Each half of an air cylinder's piston needs a seal toward its own end and a soft stop. Measure from the piston's mid-plane.

The carrier is an aluminium disc, 20.6 mm across, with its flange from 1.05 to 3 mm and a 0.5 mm edge chamfer. A 12 mm washer or the 10 mm rod bears on its outer face and must touch metal only. A guide ring, 24.85 mm across, has its side face at 1 mm.

The bore is 25 mm, greased, with a lead-in that opens to 25.8 mm. The end stop is flat out to radius 10.6 mm and lies at 4.5 mm when the piston arrives. Outside radius 11.5 mm the cap stands 0.8 mm nearer. Air enters within radius 7.5 mm and must reach the whole piston from rest.

Duty: 1 to 10 bar, -20 to +80 °C, 500 mm/s and 0.1 J per stop. We need 40,000 a year.

One nitrile body, vulcanised onto the primed disc, does both jobs without a groove or loose buffer. It is 85 Shore A, to resist the pressure and the blows.

The lip is 25.6 mm free, 0.3 mm a side over the bore, yet enters the 25.8 mm lead-in. A cup behind it faces the air, so pressure presses it outward. Its heel, 24.6 mm across, lies 0.05 mm from the guide ring, which backs it under pressure. The lip ends at 2.7 mm, 1.0 mm short of the cap's raised rim, to leave room when the buffers give. The mould parts at the end face, set back from the sealing edge.

Four buffer arcs reach 4.5 mm, on radii 7.9 to 10.3 mm. They surround the air inlet, and 2.5 mm gaps let air pass outward. The rubber stops at 13.6 mm diameter, clear of the washer. How the buffers take 0.1 J is to be tested.

The model, in FreeCAD:

```python
"""Piston seal."""

import FreeCAD as App
import Part
from FreeCAD import Vector

BORE = 25
STROKE = 25
TRAVEL = STROKE + 0.3  # from stop to stop, so that the stroke holds +1/0
EDGE = 0.25
LEAD = 0.3  # height of the lip's lead-in chamfer
BARREL_L = 14.5 + STROKE
STOP_L = 2.6
PISTON_HALF = (BARREL_L - TRAVEL) / 2 - STOP_L
MAGNET_T = 2
DISC_D, DISC_T, DISC_EDGE = 20.6, 3, 0.5
DISC_STEP = MAGNET_T / 2 + 0.05  # the flange stands clear of the guide ring and of the equally thick magnet ring inside it
SKIN, SKIN_BORE = 0.8, 13.6  # rubber over the disc; it ends clear of washer and rod
SKIN_Z = DISC_T + SKIN
HEEL_D, HEEL_Z = BORE - 0.4, 1.4  # the guide ring backs the heel against the pressure
LIP_D, LIP_T, LIP_LAND = BORE + 0.6, 0.85, 0.15  # drawn free, so that it presses on the bore
LIP_TIP, LIP_SETBACK = 2.7, 0.4  # the end face is set back from the sealing edge, and stays off the cap when the buffers give
BUFFERS, BUFFER_D, BUFFER_W, BUFFER_TOP, BUFFER_GAP = 4, 18.2, 2.8, 2.4, 2.5  # air passes through the gaps


def half_section(*points):
    """A face of (radius, height) points, to revolve about Z."""
    corners = [Vector(r, 0, z) for r, z in points]
    return Part.Face(Part.makePolygon(corners + corners[:1]))


def piston_seal_sides():
    """The piston seal's half section in three runs: toward the guide ring and the bore, toward the air, and on the disc."""
    rim, heel, lip, cup = DISC_D / 2, HEEL_D / 2, LIP_D / 2, DISC_STEP + SKIN
    inner = [(heel, DISC_STEP), (heel, HEEL_Z), (lip, LIP_TIP - LEAD - LIP_LAND), (lip, LIP_TIP - LEAD), (lip - LIP_SETBACK, LIP_TIP)]
    outer = [(lip - LIP_T, LIP_TIP), (heel - SKIN, cup), (rim + SKIN, cup), (rim + SKIN / 2, SKIN_Z), (SKIN_BORE / 2 + EDGE, SKIN_Z)]
    bonded = [(SKIN_BORE / 2, DISC_T), (rim - DISC_EDGE, DISC_T), (rim, DISC_T - DISC_EDGE), (rim, DISC_STEP)]
    return inner, outer, bonded


def piston_buffers():
    """The arcs that strike the cap."""
    r, foot, top = BUFFER_D / 2, BUFFER_W / 2, BUFFER_TOP / 2
    section = half_section((r - foot, SKIN_Z), (r + foot, SKIN_Z), (r + top, PISTON_HALF), (r - top, PISTON_HALF))
    buffers = Part.makeSolid(section.revolve(Vector(0, 0, 0), Vector(0, 0, 1), 360))
    gap = Part.makeBox(2 * BUFFER_W, BUFFER_GAP, 2 * PISTON_HALF, Vector(r - BUFFER_W, -BUFFER_GAP / 2, 0))
    for i in range(BUFFERS):
        buffers = buffers.cut(gap.rotated(Vector(0, 0, 0), Vector(0, 0, 1), i * 360 / BUFFERS))
    return buffers


inner, outer, bonded = piston_seal_sides()
seal = Part.makeSolid(half_section(*inner, *outer, *bonded).revolve(Vector(0, 0, 0), Vector(0, 0, 1), 360))

result = seal.fuse(piston_buffers()).removeSplitter()
Part.show(result)
```
